A spacecraft's camera side is covered by a loose fabric blanket with a 0.8 mm mirror plate bonded on it. Below the plate's slanted lower edge the fabric would bulge.
- Hold the blanket flat along that edge and give it a neat border.
- The edge runs straight from (-212, 150) to (212, 10) mm, measured across from the side's upright centreline and up from the wings' axis, which lies 480 mm below the side's top.
- Don't lie on the plate, and stay below its front face: a cover closes just above it, and may touch it when shaken.
- Stay within 30 mm below the edge, and inside the plate's upright sides at ±212 mm, where other trim begins.
- It is bonded to the fabric and carries no other load.
- One a year.

The job is a flat border that follows one straight, sloping line, so the piece is a single strip of PET film cut by laser; no tool is needed for one a year. Film bends with the fabric under it and gives the adhesive an even face.

The strip is a parallelogram. Its upper edge runs parallel to the plate's, 0.3 mm lower, so the two never overlap. Its ends are upright at ±212 mm and line up with the plate's sides. It is 13.7 mm high, or 13 mm square to the slope, well inside the 30 mm allowed. Over a length of √(424² + 140²) = 447 mm that gives about 58 cm² of bond.

At 0.5 mm it lies 0.3 mm below the face of the 0.8 mm plate, so a shaken cover meets the plate and not the tape.

The model, in FreeCAD:

```python
"""Aperture tape. Along the plate's slanted lower edge."""

import FreeCAD as App
import Part
from FreeCAD import Vector

TAPE_T = 0.5
APERTURE_PLATE = [(-212, 150), (212, 10), (212, 436), (-125, 436), (-212, 365)]
APERTURE_TAPE = 14

APERTURE_SEAM = [(u, h - APERTURE_TAPE) for u, h in APERTURE_PLATE[:2]] + [(u, h - 0.3) for u, h in APERTURE_PLATE[1::-1]]

outline = [Vector(x, y, 0) for x, y in APERTURE_SEAM]
face = Part.Face(Part.makePolygon(outline + outline[:1]))

result = face.extrude(Vector(0, 0, TAPE_T))
Part.show(result)
```
